- Scrubbing surface of one half of a pool robot's brush; a wearing part that is changed without taking the brush out of its bearings.
- Datum: the brush axis; radii in mm.
- Core: a drum 126 long, radius 20 at mid-length and 19.2 at its ends. Four ribs along it, 2.8 wide, at 90°, reach radius 21.6. One goes on to a T-head 9 wide, from 22.3 to 25.1 at mid-length.
- Pool floor: 33 from the axis. The nearest wall of the brush bay: 36.7.
- 70 rpm.
- The robot presses on the pool with only about 5 N, so the brush must not lift it. This force acts near the robot's middle, 96 from the far end of the tracks' contact with the floor; the brush axis lies beyond their near end, 210 from the far one.
- Chlorine, sun, tiles and rough plaster.
- 40,000 a year.

Changing it in place means that it can't be a closed tube. The sleeve is slit along its length and wraps round the drum. Its two edges, 2.6 mm thick, tuck under the T-head, and three grooves take the other ribs, so it can't slip round. At mid-length the T-head leaves only 2.3 mm over the drum, so the edges are squeezed by 0.3 mm, or 12%, to go in; edges of 3.2 mm would have to be squeezed by 0.9 mm, over a quarter.

EPDM stands chlorine and sun, and the constant section presses easily in one piece.

The fins reach radius 33.9 as moulded. The bore's radius is 19.4 and the drum's 20 at mid-length, so there the fitted fins reach 34.5: the floor bends them by 1.5 mm, and the bay stays clear by 2.2 mm. Ten fins stand 36° apart and the floor reaches them over 34° there, so one bears at a time. Fins moulded to 34.5 would reach 35.1 and meet the floor over 40°, so two would bear at times. The slit lies between two fins.

The brush pushes up beyond the tracks, so 5 × 96 / 210 = 2.3 N from both halves together lifts that end of the robot. So the fins are thin, 1.2 mm at the sleeve's wall and 0.6 mm at the tip: in EPDM of 50 Shore A, with a modulus of about 2.5 MPa, one buckles at about 0.86 N, as a strip so wide bends a third more stiffly than a narrow one, so both halves push with about 1.7 N. With longer fins, moulded to 34.5 and tapering from 2 mm to 1 mm, they would push with about 7 N. Friction helps to fold them, but a slippery floor gives little.

Whether both halves stay below 2.3 N is to be tested.

The part in build123d (millimetres):

```python
"""Brush sleeve. Soft, and slit: it wraps round the core in place, with its edges tucked under the T-rib. The fins bend on the pool floor."""

from build123d import *

BRUSH_R = 34.5  # over the fins, once fitted
BRUSH_L = 126
CORE_D = 40
BRUSH_FINS = 10
TUCK_R, TUCK_W = 22.6, 9  # the T-rib that holds the edges of the sleeve
STRETCH = 0.6  # the drum widens the sleeve's radius by so much at mid-length, so it is moulded smaller

r, tip = CORE_D / 2 - STRETCH, BRUSH_R - STRETCH
with BuildPart() as sleeve:
    with BuildSketch():
        Circle(r + 4.8)
        with PolarLocations(0, BRUSH_FINS, 180 / BRUSH_FINS):
            Polygon((r, -0.75), (tip, -0.3), (tip, 0.3), (r, 0.75), align=None)  # thin, so that the brush doesn't lift the robot
        Circle(r, mode=Mode.SUBTRACT)
        with PolarLocations(r, 4):
            Rectangle(4, 2.9, mode=Mode.SUBTRACT)
        with Locations((TUCK_R - STRETCH, 0)):  # leaves the edges 2.6 thick
            Rectangle(6, 2.9, mode=Mode.SUBTRACT)
            Rectangle(3, TUCK_W + 0.2, align=(Align.MIN, Align.CENTER), mode=Mode.SUBTRACT)
    extrude(amount=BRUSH_L)

result = sleeve.part
```
